- Closes a reducer's rotating carrier and holds the motor-side ends of three cranks. Heights start at its joint with three pillars; crank 1 is at 0°.
- Pillars, at 60°, 180° and 300°: M6 threads at radius 34.5, ±9.5°, and a seat for a 4 × 24 taper pin at radius 25.5.
- Crank bearing cups, 32 mm across, at radius 30. Each pushes away from the joint through a 1 mm spacer that ends at 13.25.
- 32 balls of 8 mm on a 106.6 mm circle at height 7.2, contact 40°, pushing away from the joint. Their cage is 107.4 mm inside at its end away from the joint, and narrows to 100.6 mm toward the joint. No inner ring is supplied.
- Fixed pins end 0.4 mm below the joint, from radius 48 outward.
- Two 12 mm discs, with windows for the pillars, turn below the joint. The upper one runs 0.1 mm below it, and this plate's face guides it.
- Circlips and gears turn above 18.7; nothing may stand higher.
- Across the joint at peak: 285 N m, and up to 7.5 kN sideways from the balls. It must open and close without losing position.
- 3,000 needed yearly.

Everything on this plate must stay under the gears' circlips at 18.7 mm, so it is 18.2 mm thick and the screw heads sink into three pockets 12 mm deep. Six M6 screws at about 12.5 kN each hold 390 N m by friction, against 285; the taper pins share the side force.

The taper seats run on into the pillars and are reamed 1:50 through the bolted pair, so the pins bring the plate back without play. Three M3 threads in the pocket floors push against the pillars and lift it.

C45 is forged, turned and milled. The ball race is cut straight into the rim and induction hardened, since only 3.3 mm lies between it and the crank bores, too little for a separate ring. Race and crank bores are ground together with the pillared half.

Circlip grooves take the cups' thrust. The lower rim has a 1.5 mm chamfer that clears the fixed pins. A spot mark in one pocket matches the mating half.

The part in build123d (millimetres):

```python
"""Carrier plate, built upward from its joint at z = 0.

Constants in _Z, _Z0 and _Z1, and the height that dowel_seat takes, count from the reducer's output face, 50.3 below the joint, unless noted.
"""

import math
from build123d import *

def polar(radius, angle):
    return radius * math.cos(math.radians(angle)), radius * math.sin(math.radians(angle))


BREAK = 0.3  # broken edges
CHAMFER = 0.5  # lead-in of bores and shaft ends
END_PLAY = 0.1  # beside each disc, pin and gear
RING_Z0, RING_Z1 = 26, 50  # the shoulder that holds the pins
DISC_T = 12
CRANKS, CRANK_R = 3, 30
PILLAR_Z0 = RING_Z0
PILLAR_H = 2 * DISC_T + 3 * END_PLAY
PLATE_Z0, PLATE_Z1 = PILLAR_Z0 + PILLAR_H, 68.5
PLATE_T = PLATE_Z1 - PLATE_Z0
MID_Z = PILLAR_Z0 + PILLAR_H / 2  # between the discs
PLATE_D, PLATE_CHAMFER, CENTRE_HOLE = 104, 0.8, 24
RIM_CHAMFER = 1.5  # keeps both halves 0.7 off the pins' ends; the carrier's height scatters by 0.21
PILLAR_ANGLE = 180 / CRANKS
DOWEL_R, SCREW_R, SCREW_SPREAD = 25.5, 34.5, 9.5  # the three corners of pocket, pillar and window
POCKET_CORNER = 5.5
POCKET_DEPTH, POCKET_FILLET = 12, 0.5
SCREW_HOLE = 6.6
POCKET_Z0 = PLATE_Z1 - POCKET_DEPTH
DOWEL_D, DOWEL_L, DOWEL_TAPER, DOWEL_SUNK = 4, 24, 1 / 50, 3  # ISO 2339 taper pin, named by its small end
DOWEL_Z0 = PLATE_Z1 - DOWEL_SUNK - DOWEL_L
DOWEL_FIT = 0.01  # driven 0.5 past snug, the pin is so much over its seat in both halves
LIFT_D, LIFT_R = 3, 31  # M3 jacking threads over the pillars: the plate lifts off and draws its taper pins
CONTACT_ANGLE = 40
BALL_D = 8
BALL_CIRCLE = 106.6
RACE_R = 4.15  # 0.52 of the ball's diameter
RACE_OUT, RACE_RISE = polar(RACE_R - BALL_D / 2, CONTACT_ANGLE)  # from a ball's centre to that of its race, along the line of contact
RACE_CIRCLE = BALL_CIRCLE + 2 * RACE_OUT
OUTER_BACK = 6.5
MAIN_SPACER_T = 1
UPPER_BALL_Z = RING_Z1 + MAIN_SPACER_T + OUTER_BACK
UPPER_RACE_Z = UPPER_BALL_Z - RACE_RISE
CUP_D = 32
TAPER_T = 10.75
WASHER_T = 1.2
WASHER_SUNK = 0.3  # behind the carrier's faces, which alone guide the discs; a crank's height scatters by 0.24
SPACER_T = 1
BORE_CLIP_D, BORE_CLIP_T, BORE_CLIP_W = 33.7, 1.2, 1.3  # DIN 472 32: groove, ring, groove width
SHOULDER_Z = PILLAR_H / 2 + WASHER_SUNK  # from the crank's middle to each throw's end
CONE_Z = SHOULDER_Z + WASHER_T  # and to each cone's back
UPPER_CLIP_Z1 = MID_Z + CONE_Z + TAPER_T + SPACER_T + BORE_CLIP_T
DOT_D = 1.3
DOWN = (Align.CENTER, Align.CENTER, Align.MAX)
CRANK_ANGLES = [k * 360 / CRANKS for k in range(CRANKS)]
PILLAR_ANGLES = [angle + PILLAR_ANGLE for angle in CRANK_ANGLES]
CRANK_AT = [polar(CRANK_R, angle) for angle in CRANK_ANGLES]
DOWEL_AT = [polar(DOWEL_R, angle) for angle in PILLAR_ANGLES]
SCREW_AT = [polar(SCREW_R, angle + side * SCREW_SPREAD) for angle in PILLAR_ANGLES for side in (-1, 1)]
LIFT_AT = [polar(LIFT_R, angle) for angle in PILLAR_ANGLES]
MATCH_AT = polar(SCREW_R, PILLAR_ANGLE)


def corners(angle):
    """Corner centres of the pocket, pillar or window at that angle, anticlockwise."""
    return [polar(DOWEL_R, angle), polar(SCREW_R, angle - SCREW_SPREAD), polar(SCREW_R, angle + SCREW_SPREAD)]


def triangles(radius):
    """The three rounded triangles between the cranks."""
    with BuildSketch() as sketch:
        for angle in PILLAR_ANGLES:
            Polygon(*corners(angle), align=None)
        offset(amount=radius)
    return sketch.sketch


def half_section(*points):
    """A face of (radius, height) points, to be revolved about Z."""
    with BuildSketch(Plane.XZ) as sketch:
        Polygon(*points, align=None)
    return sketch.sketch


def inner_edges(builder, z):
    """The edges of the holes in the level faces at that height."""
    faces = [face for face in builder.faces().filter_by(Plane.XY) if abs(face.center().Z - z) < 0.01]
    return [edge for face in faces for wire in face.inner_wires() for edge in wire.edges()]


def through_bore(d, length, lead, taper=0):
    """A bore from z = 0 upward, with a lead-in at each end."""
    r, top = d / 2, (d + taper * length) / 2
    with BuildPart() as bore:
        revolve(half_section((0, 0), (r + lead, 0), (r + taper * lead / 2, lead), (top - taper * lead / 2, length - lead),
                             (top + lead, length), (0, length)), Axis.Z)
    return bore.part


def dowel_seat(z):
    """The diameter of a taper pin's seat at that height."""
    return DOWEL_D - DOWEL_FIT + DOWEL_TAPER * (z - DOWEL_Z0)


def dot():
    """A spot-drilled mark, from z = 0 downward."""
    with BuildPart() as mark:
        Cone(0, DOT_D / 2, DOT_D / 2, align=DOWN)
    return mark.part


def raceway(circle_d, z, way):
    """What is turned off a ring for its balls: the race about that circle, and the low shoulder (way = 1: above it)."""
    with BuildSketch(Plane.XZ) as race:
        with Locations((circle_d / 2, z)):
            Circle(RACE_R)
        with Locations((circle_d / 2, z + way * BALL_D / 2)):
            Rectangle(2 * RACE_R, BALL_D)
    return race.sketch


rim, low, race_z = PLATE_D / 2, RACE_CIRCLE / 2 - RACE_R, UPPER_RACE_Z - PLATE_Z0
with BuildPart() as plate:
    revolve(half_section((0, 0), (low - RIM_CHAMFER, 0), (low, RIM_CHAMFER), (low, race_z), (rim, race_z),
                         (rim, PLATE_T - PLATE_CHAMFER), (rim - PLATE_CHAMFER, PLATE_T), (0, PLATE_T)), Axis.Z)
    revolve(raceway(RACE_CIRCLE, race_z, -1), Axis.Z, mode=Mode.SUBTRACT)
    # Pockets for the screw heads
    extrude(Plane.XY.offset(PLATE_T) * triangles(POCKET_CORNER), -POCKET_DEPTH, mode=Mode.SUBTRACT)
    fillet(plate.edges().filter_by_position(Axis.Z, PLATE_T - POCKET_DEPTH - 0.01, PLATE_T - POCKET_DEPTH + 0.01), POCKET_FILLET)
    chamfer(inner_edges(plate, PLATE_T), BREAK)
    add(through_bore(CENTRE_HOLE, PLATE_T, CHAMFER), mode=Mode.SUBTRACT)
    # Crank bores with their circlip grooves
    with Locations(*CRANK_AT):
        add(through_bore(CUP_D, PLATE_T, BREAK), mode=Mode.SUBTRACT)
        with Locations((0, 0, UPPER_CLIP_Z1 - PLATE_Z0)):
            Cylinder(BORE_CLIP_D / 2, BORE_CLIP_W, align=DOWN, mode=Mode.SUBTRACT)
    with Locations(*SCREW_AT):
        Hole(SCREW_HOLE / 2)
    with Locations(*LIFT_AT):
        Hole(LIFT_D / 2)
    with Locations(*DOWEL_AT):
        add(through_bore(dowel_seat(PLATE_Z0), POCKET_Z0 - PLATE_Z0, BREAK, DOWEL_TAPER), mode=Mode.SUBTRACT)
    # Match dot, which goes over that of the pillar
    with Locations((*MATCH_AT, POCKET_Z0 - PLATE_Z0)):
        add(dot(), mode=Mode.SUBTRACT)

result = plate.part
```
